One finger must free a pool robot's hood, yet a pull on the hood must not. The lever lies flush in the hood's top panel; the datum is on the floor, x rearward. The recess there is 10 mm deep, and widens from y ±50 at x -99 to y ±64.5 at x 10. The lever pivots in cradles, 4.3 mm wide and open at the top, at x -3, z 255.5, y ±38 to ±40.5. Shut, it rests on two posts at x -44, y ±35, which end at z 244.5. An outlet grille, 72 by 88 mm and centred at x 2, fills the recess between its arms and keeps its pins down in the cradles. The body has a lug on each side at y 54 to 62, from x 1.5 to 9. The lug's underside rises rearward at 12° to z 222 at x 6. Slots at y 57 to 61.4, from x -10.6 to 9, lead down to the lugs. Springs of 6 mm stand on z 240 at x 5.5, y ±50.8. A finger well ends at x -52. Sun and chlorine act on it. 20,000 a year.

The plate starts at x -69, so its front lip overhangs the finger well. Two arms run back past the grille to the pivots. Below them hang two hooks, 34 mm under the pivot, which reach 4.5 mm under the lugs. A turn of about 8° frees them, and the slots stop the lever at 20°.

A straight pull on a hook acts about 7 mm behind the pivot and would open the lever. The hooks therefore match the lugs' 12° slope. The sideways part of the force, 34 × tan 12° = 7 mm, cancels that, so the pull passes almost through the pivot. The springs, under two tails behind it, then only have to keep the lever shut.

The wall is 2.5 mm, in ASA for the sun. The plate ends ahead of the hooks, so their upper faces are open from above. A stepped parting line forms pins, tails and hooks without slides.

The part in CadQuery (millimetres):

```python
"""Lever."""

import math
import cadquery as cq

THIN = 2.5  # wall of the smaller mouldings
SEAM = 0.5  # gap between neighbouring covers
DRAFT = 1
FINE_DRAFT = 0.6  # in bores, on ribs and on teeth
STACK = 0.9  # clearance at the end of a long chain of pieces
DECK_Z, DECK_TILT = 173, 9
DECK = cq.Location((0, 0, DECK_Z), (0, 1, 0), -DECK_TILT)
CROWN_ROWS = [(-140, 17, 1), (-120, 39, 2), (-90, 63, 12), (-58, 79, 20), (-20, 90, 23), (15, 92.5, 23), (50, 90, 21), (80, 85, 18), (112, 74, 14), (145, 57, 10)]
CROWN_Y = 125
PUMP_X = 2
GRILLE_L, GRILLE_W, GRILLE_R = 72, 88, 10
POCKET_FRONT, POCKET_BACK = (-99, 50), (10, 64.5)  # x, y of its corners
LEVER_FRONT, LEVER_BACK, LEVER_LIP = -69, 0, 5.5
LEVER_PIVOT = (-3, 255.5)
LEVER_PIN_D = 4
LEVER_FOOT = (-44, 35, 244.5)  # x, y, z where the shut lever rests
LEG_Y, LEG_L, CATCH_Z = (57.6, 61), 6, 222  # the lever's two hooks
HOOK_TIP, HOOK_H, HOOK_RAKE = (LEVER_BACK + 6, CATCH_Z - STACK), 5.5, 12  # raked, so that a pull on the hood doesn't open them
LEVER_SPRING_AT, LEVER_SPRING_Z, LEVER_SPRING_D, LEVER_SPRING_WIRE = (5.5, 50.8), (240, 254), 6, 0.6


def tan(degrees):
    return math.tan(math.radians(degrees))


def peg(d, x, y, start, end, draft=DRAFT):
    """A drafted pin or boss along z: d across at start, narrower toward end."""
    height = abs(end - start)
    return cq.Solid.makeCone(d / 2, d / 2 - height * tan(draft), height, cq.Vector(x, y, start), cq.Vector(0, 0, end - start))


def profile(points, start, end):
    """An extrusion along y of an outline in x and z."""
    return cq.Workplane("XZ", origin=(0, start, 0)).polyline(points).close().extrude(start - end)


FAR = 600  # beyond every piece


def sky(depth):
    """All that lies above the hood's crown, or above the surface that runs depth under it."""
    sections = []
    for k, (u, crown, fall) in enumerate(CROWN_ROWS):
        before, after = CROWN_ROWS[max(k - 1, 0)], CROWN_ROWS[min(k + 1, len(CROWN_ROWS) - 1)]
        slope, drop = (after[1] - before[1]) / (after[0] - before[0]), fall * (CROWN_Y / 100) ** 2
        edge = crown - drop - depth * math.hypot(1, slope, 2 * drop / CROWN_Y)
        section = (
            cq.Workplane("YZ", origin=(u, 0, 0))
            .moveTo(-CROWN_Y, edge)
            .threePointArc((0, crown - depth * math.hypot(1, slope)), (CROWN_Y, edge))
            .lineTo(CROWN_Y, 180)
            .lineTo(-CROWN_Y, 180)
            .close()
        )
        sections.append(section.val().moved(DECK))
    return cq.Solid.makeLoft(sections)


HOOD_LOW, HOOD_HIGH = 170, 290  # the pockets in the crown are drafted between these heights

# the recess for finger, lever and grille, as far as it bounds the lever
(front_x, front_y), (back_x, back_y) = POCKET_FRONT, POCKET_BACK
pocket = (
    cq.Workplane("XY", origin=(0, 0, HOOD_HIGH))
    .polyline([(front_x, -front_y), (back_x, -back_y), (back_x, back_y), (front_x, front_y)])
    .close()
    .offset2D(30 * tan(FINE_DRAFT) - SEAM, "intersection")
    .extrude(HOOD_LOW - HOOD_HIGH, taper=FINE_DRAFT)
)
grille = (
    cq.Workplane("XY", origin=(PUMP_X, 0, 240))
    .rect(GRILLE_L + 2 * 1.3, GRILLE_W + 2 * 1.3)
    .extrude(35)
    .edges("|Z")
    .fillet(GRILLE_R + 1.3)
)

pivot_x, pivot_z = LEVER_PIVOT
cheek, (tip_x, tip_z) = GRILLE_W / 2 + 1.3, HOOK_TIP
leg_y, leg_w = sum(LEG_Y) / 2, LEG_Y[1] - LEG_Y[0]

# right side: cheek, pin, sprung tail and hook
hook = (
    cq.Workplane("XY", origin=(pivot_x - 1.2, cheek + THIN / 2 - 0.1, 266))
    .rect(8, THIN)
    .extrude(pivot_z - 2.2 - 266, taper=FINE_DRAFT)
)
tail = profile(
    [(LEVER_BACK - 2, LEVER_SPRING_Z[1]), (LEVER_BACK + 0.25, LEVER_SPRING_Z[1]), (LEVER_BACK + 0.04, 266), (LEVER_BACK - 2.3, 266)],
    cheek + 1, LEG_Y[1] - 0.5,
)
leg = (
    cq.Workplane("XY", origin=(0, 0, tip_z - HOOK_H))
    .moveTo(LEVER_BACK + 0.6 - (LEG_L - 0.3) / 2, leg_y)
    .rect(LEG_L - 0.3, leg_w - 1)
    .workplane(offset=262 - (tip_z - HOOK_H))
    .moveTo(LEVER_BACK + 0.05 - (LEG_L + 0.8) / 2, leg_y)
    .rect(LEG_L + 0.8, leg_w)
    .loft(ruled=True)
)
barb = profile(
    [(LEVER_BACK, tip_z - HOOK_H), (LEVER_BACK + 0.7, tip_z - HOOK_H), (tip_x, tip_z - 0.7), HOOK_TIP, (LEVER_BACK, tip_z - (tip_x - LEVER_BACK) * tan(HOOK_RAKE))],
    LEG_Y[0] + 0.55, LEG_Y[1] - 0.55,
)
spring_seat = cq.Workplane("XY", origin=(LEVER_BACK - 1, LEVER_SPRING_AT[1], LEVER_SPRING_Z[1])).box(
    LEVER_SPRING_AT[0] + 3 - (LEVER_BACK - 1), 2 * 2.8, THIN, centered=(False, True, False)
)
pin = cq.Workplane("XZ", origin=(pivot_x, cheek + 1.5, pivot_z)).circle(LEVER_PIN_D / 2).extrude(cheek + 1.5 - 38)
hook = (
    hook.union(tail)
    .union(leg)
    .union(barb)
    .union(spring_seat)
    .union(peg(LEVER_SPRING_D - 2 * LEVER_SPRING_WIRE - 0.6, *LEVER_SPRING_AT, LEVER_SPRING_Z[1] + 1, LEVER_SPRING_Z[1] - 2.5, 8))
    .union(pin)
    .union(peg(4, *LEVER_FOOT, LEVER_FOOT[2] + 10, -DRAFT))
    .cut(sky(THIN / 2))
)

hollow = (
    cq.Workplane("XY", origin=(LEVER_FRONT + 100, 0, 220))
    .rect(200 + 2 * (0.3 - THIN), 200 + 2 * (0.3 - THIN))
    .extrude(50, taper=DRAFT)
    .cut(sky(THIN))
)
lever = (
    cq.Workplane("XY", origin=((LEVER_FRONT + LEVER_BACK + 1) / 2, 0, 270))
    .rect(LEVER_BACK + 1 - LEVER_FRONT + 2 * 0.5, 140 + 2 * 0.5)
    .extrude(-50, taper=DRAFT)
    .intersect(cq.Workplane(obj=sky(LEVER_LIP)))
    .cut(sky(0))
    .cut(hollow)
    .cut(cq.Workplane("XY", origin=(LEVER_BACK, 0, 0)).box(FAR, 2 * FAR, 2 * FAR, centered=(False, True, True)))
    .intersect(pocket)
    .cut(grille)
    .union(hook)
    .union(hook.mirror("XZ"))
)

result = lever
```
